- Outer skin and five keys of an IP65 indicator, used with wet or floury fingers. Datum: centre of the face, y up.
- It lies on a clear pane, 170 x 110 mm with 2 mm corners, on 0.1 mm of adhesive.
- The pane has 21 mm holes at (-56, -11), (13, -11), (45, -11), (-56, -36) and (-31, -36).
- In each hole stands a switch plunger, 3.5 mm across. Its tip is 0.4 mm above the pane's front; it clicks at 1.6 N after 0.25 mm.
- No key may rest on its plunger.
- The display shows through an opening of 112 x 39 mm at (0, 20) behind the pane.
- 2,000 a year.

The film has to seal the holes and still bend under a finger. I use polyester, 0.254 mm thick, a stock gauge that can be formed warm.

Each key is raised by 0.4 mm. With the adhesive, its underside is 0.5 mm above the pane, which leaves 0.1 mm of play over the plunger. The full stroke is then 0.1 + 0.25 = 0.35 mm, so the switch clicks before the key is pressed flat.

The raised area is 14.5 mm across at its top and 15.3 mm at its foot. Inside a 21 mm hole that leaves almost 3 mm of flat, unglued film all round to flex. I expect 3 to 4 N per key, to be tested.

The outline follows the pane. The window is 108 x 35 mm, so a 2 mm border hides the edge of the opening behind. Window and outline are routed after forming.

The part in OpenSCAD (millimetres):

```openscad
// Keypad. Self-adhesive film on the pane; it seals the key holes, over which it is left free of adhesive. A key clicks its switch before it is pressed flat.

$fn = 96;

KEYPAD_W = 170;
KEYPAD_H = 110;
KEYPAD_R = 2;
FILM = 0.254;
WINDOW_W = 108;
WINDOW_H = 35;
WINDOW_R = 1;
WINDOW_Y = 20;
KEYS = [[-56, -11], [13, -11], [45, -11], [-56, -36], [-31, -36]]; // power, zero, tare, up, enter
KEY_D = 14.5;
KEY_RISE = 0.4;
eps = 0.01;

module rounded_rect(w, h, r) {
    offset(r = r)
        square([w - 2 * r, h - 2 * r], center = true);
}

// The 45 degree flanks run on below z by eps.
module key_bumps(z) {
    for (p = KEYS)
        translate([p[0], p[1], z - eps])
            cylinder(h = KEY_RISE + eps, r1 = KEY_D / 2 + KEY_RISE + eps, r2 = KEY_D / 2);
}

module window() {
    translate([0, WINDOW_Y])
        rounded_rect(WINDOW_W, WINDOW_H, WINDOW_R);
}

module keypad() {
    difference() {
        union() {
            linear_extrude(height = FILM)
                difference() {
                    rounded_rect(KEYPAD_W, KEYPAD_H, KEYPAD_R);
                    window();
                }
            key_bumps(FILM);
        }
        key_bumps(0);
    }
}

keypad();
```
